The bed of our pipe welding machine stands on two long sills, and we need the member that ties them together and carries the legs. Measure from the bed's centre line and the floor. The sills' inner faces are 215 mm either side of the centre, and the sills reach from 80 to 160 mm high. Two legs, each 80 mm square, stand on your part at 160 mm height, centred 140 mm either side. Each presses down with up to 2,500 N. Stay above 80 mm, because the machine's feet are under the sills. Sills and legs are steel, and the frame stands in a dusty welding shop. Five go into each machine, 60 a year.

This is a short beam between two sills, loaded 75 mm from each end. Square tube in S235, 80 × 80 × 5, fits: its top is as wide as the legs, and its height matches the sills, so the sides run flush at every welded joint. The saw cuts it square to 430 mm, the gap between the sills.

Taken as simply supported, the bending moment is 2,500 N × 75 mm = 188 N m. The section modulus is about 33,000 mm³, so the stress is under 6 MPa. Strength doesn't set the size; the matching faces do.

The sills close both ends when the tube is welded in. A 6 mm hole through one wall at mid-length lets the hot air out, so that it doesn't blow through the last weld.

CAD program (OpenSCAD, mm):

```openscad
// Cross tube. Its origin is its middle, on the bed's centre line and 120 mm above the floor; z runs across the bed from sill to sill and x points up, so the vent is in the underside.

$fn = 96;
eps = 0.01;

TUBE = 80;  // the square tube's side
TUBE_WALL = 5;  // and wall
SILL_Y = 255;

length = 2 * SILL_Y - TUBE;

module rounded_rectangle(w, h, r) {
    offset(r = r)
        square([w - 2 * r, h - 2 * r], center = true);
}

module hollow_section(w, h, wall) {
    difference() {
        rounded_rectangle(w, h, 2 * wall);
        rounded_rectangle(w - 2 * wall, h - 2 * wall, wall);
    }
}

difference() {
    linear_extrude(height = length, center = true)
        hollow_section(TUBE, TUBE, TUBE_WALL);

    // vent for welding
    translate([-TUBE / 2 - eps, 0, 0])
        rotate([0, 90, 0])
            cylinder(d = 6, h = TUBE_WALL + 2 * eps);
}
```
